Background: a 315 kg vehicle that runs at up to 9.6 km/h has a hydraulic brake at each wheel. The disc is to be designed round a bought caliper.
- The caliper takes a 140 mm disc, in a slot 3.1 mm wide; its body starts 50 mm from the axis.
- The hub has a 46 mm pilot and a flat seat of 72 mm diameter, with four M6 threads on a 58 mm circle.
- Worst torque is 200 N m, at a front wheel under full braking.
- One stop from top speed puts about 280 J into each disc.
- The disc stands in road spray, and may be parked wet for weeks.
- 400 a year.

Rust after a wet week would score the pads, so the disc is stainless. Grade 420 can also be hardened, here to 38 HRC, for wear. It is laser cut, hardened, then ground on both faces, since hardening warps a thin plate and the slot leaves only 0.3 mm on each side of a 2.5 mm disc.

Heat isn't the limit: 280 J into about 235 g of steel is a rise of under 3 K a stop. The screws decide more. At 200 N m each of the four carries 1.7 kN, and presses on the 2.5 mm edge of its hole with 115 MPa.

Eight 12 mm holes lighten the ring between hub seat and pads. Two staggered rows of twelve 5 mm holes lie in the pads' track and give water a way out. The bore is 46.3 mm, an easy fit on the pilot.

The part in build123d (millimetres):

```python
"""Brake disc."""

from math import cos, radians, sin
from build123d import *

M6_CLEAR = 6.6
DISC_T = 2.5
DISC_D = 140
DISC_PCD = 58
DISC_BORE = 46


def ring(pcd, count, start=0):
    return [(pcd / 2 * cos(radians(start + 360 * k / count)), pcd / 2 * sin(radians(start + 360 * k / count))) for k in range(count)]


DISC_SCREWS = ring(DISC_PCD, 4, 45)
stock = 0

with BuildPart() as disc:
    with BuildSketch(Plane.XY.offset(-stock)):
        Circle(DISC_D / 2)
        Circle(DISC_BORE / 2 + 0.15, mode=Mode.SUBTRACT)
        with Locations(*DISC_SCREWS):
            Circle(M6_CLEAR / 2, mode=Mode.SUBTRACT)
        with Locations(*ring(86, 8, 22.5)):
            Circle(6, mode=Mode.SUBTRACT)
        with Locations(*ring(112, 12), *ring(126, 12, 15)):
            Circle(2.5, mode=Mode.SUBTRACT)
    extrude(amount=DISC_T + 2 * stock)

result = disc.part
```
